- Turns a robot's arm turntable and is part of its structure.
- Datum: the slew axis; angles in the gear's own plane.
- Below: a spindle with a Ø35 pilot and six M5 threads on Ø60, the first at 30°.
- Above: a plate held by those same six screws and by four more M5 at radius 74, at 30°, 150°, 210° and 330°.
- Pinion: 18 teeth, module 2.5, 20°, face 6 wide, its axis 122.5 away. Its motor runs at 23 rpm; a clutch slips at 3.5 Nm.
- Wanted: about 30°/s.
- Two M5 screws on the underside act as dogs for switches and end stop: radius 76 at 270°, radius 88 at 210°.
- Runs open, in rain and grit, with little grease.
- 30 a year.

The pinion and the distance settle the teeth: 2 × 122.5 / 2.5 − 18 = 80. The ratio of 4.44 turns 23 rpm into 31°/s.

When the clutch slips, the tooth force is 3.5 / 0.0225 = 156 N. On a face of about 4.5 that is some 33 MPa at the root, so an aluminium gear is enough. I take 7075 plate, 4.76 thick, and anodise it against grit and rain. The blank is laser cut, bored and tapped on the mill, then hobbed on its own bore, so the teeth run true to the spindle.

Six windows of Ø42 save about 110 g and leave a rim of nearly 7 under the teeth. Between them stand spokes 27 wide. The plate's four screws and both dogs have their threads in these spokes, so one gear carries plate, switch dog and stop dog.

The part in CadQuery (millimetres):

```python
"""Slew gear."""

from math import acos, cos, pi, radians, sin, tan
import cadquery as cq

T_PLATE = 4.76
CLEAR = {3: 3.4, 4: 4.5, 5: 5.5, 6: 6.6, 8: 9}
TURRET_Y = -192
SLEW_M = 2.5
SLEW_Z = 80
BACKLASH = 0.1
WINDOW_D = 42
WINDOW_R = 69
SPINDLE_D = 35
SPINDLE_PCD = 60
DOG_R = 76
STOP_R = 88
POST_ANGLE = 30
POST_AT = (STOP_R * cos(radians(POST_ANGLE)), TURRET_Y + STOP_R * sin(radians(POST_ANGLE)))
DOGS = [(0, -DOG_R), (-POST_AT[0], TURRET_Y - POST_AT[1])]
TURRET_SCREW_R, TURRET_SCREW_ANGLES = 74, (30, 150, 210, 330)


def gear_outline(module, teeth):
    """Involute teeth of 20 degrees, the first on +X."""
    pitch_r, pressure = module * teeth / 2, radians(20)
    base, tip, root = pitch_r * cos(pressure), pitch_r + module, pitch_r - 1.25 * module

    def half(r):
        roll = acos(min(base / r, 1))
        return (pi * module / 2 - BACKLASH) / (2 * pitch_r) + tan(pressure) - pressure - tan(roll) + roll

    def at(r, angle):
        return (r * cos(angle), r * sin(angle))

    outline = cq.Workplane("XY").moveTo(*at(root, -half(root)))
    for k in range(teeth):
        a = 2 * pi * k / teeth
        if k > 0:
            outline = outline.lineTo(*at(root, a - half(root)))
        outline = (
            outline
            .threePointArc(at(pitch_r, a - half(pitch_r)), at(tip, a - half(tip)))
            .lineTo(*at(tip, a + half(tip)))
            .threePointArc(at(pitch_r, a + half(pitch_r)), at(root, a + half(root)))
        )
    return outline.close()


TURRET_SCREWS = [(TURRET_SCREW_R * cos(radians(a)), TURRET_SCREW_R * sin(radians(a))) for a in TURRET_SCREW_ANGLES]

result = (
    gear_outline(SLEW_M, SLEW_Z)
    .extrude(T_PLATE)
    .faces(">Z")
    .workplane(origin=(0, 0, T_PLATE))
    .hole(SPINDLE_D)
    .polarArray(WINDOW_R, 0, 360, 6)
    .hole(WINDOW_D)
    .polarArray(SPINDLE_PCD / 2, 30, 360, 6)
    .hole(CLEAR[5])
    .pushPoints(TURRET_SCREWS + DOGS)
    .hole(5)
)
```
